Each arm joint of our robot has a strain wave reducer whose wave generator slides onto a keyed motor shaft. The key carries the torque; nothing yet stops the generator from creeping along the shaft. Please design the piece that ties the two together.

Take the hub's end face as datum. The hub is 31 mm across, with four M3 threads on a 23 mm circle, at 45° to the keyway. The 14 mm shaft ends flush with the hub and has an M4 thread in its centre. M4 and M3 cap screws will be used, with heads 7 and 5.5 mm across.

Reckon with 200 N along the shaft, either way, at up to 6,000 rpm, in grease. Nothing may stand out beyond the hub's rim. We need 2,000 a year.

The piece has to pass 200 N between one central screw and four screws around it, and run true at 6,000 rpm. A plain round disc does both.

It is 30 mm across, so it stays 0.5 mm inside the hub's rim, and the M3 heads, which reach out to 14.25 mm radius, still lie fully on it. The centre hole is 4.5 mm and the four outer ones 3.4 mm on the 23 mm circle. This clearance lets the screws find both sets of threads, as the key and bore already centre the hub.

At 3 mm thick, the shear round the M4 head is 200 / (π × 7 × 3) = 3 MPa. Strength is no issue; the thickness keeps the disc flat under the screws.

I have it laser cut from C45 sheet, drilled, tumbled to remove burrs that could get into the grease, and blackened.

CAD program (CadQuery, mm):

```python
"""Generator washer."""

import math
import cadquery as cq


def polar(radius, angle, centre=(0, 0)):
    return centre[0] + radius * math.cos(math.radians(angle)), centre[1] + radius * math.sin(math.radians(angle))


def bolt_circle(diameter, count, start=0, centre=(0, 0)):
    return [polar(diameter / 2, start + 360 * k / count, centre) for k in range(count)]


CLEARANCE = {3: 3.4, 4: 4.5, 5: 5.5}
WASHER_D, WASHER_T, WASHER_HOLES = 30, 3, bolt_circle(23, 4, 45)

washer = (
    cq.Workplane("XY")
    .circle(WASHER_D / 2)
    .extrude(WASHER_T)
    .faces(">Z")
    .workplane(origin=(0, 0, WASHER_T))
    .hole(CLEARANCE[4])
    .pushPoints(WASHER_HOLES)
    .hole(CLEARANCE[3])
)

result = washer
```
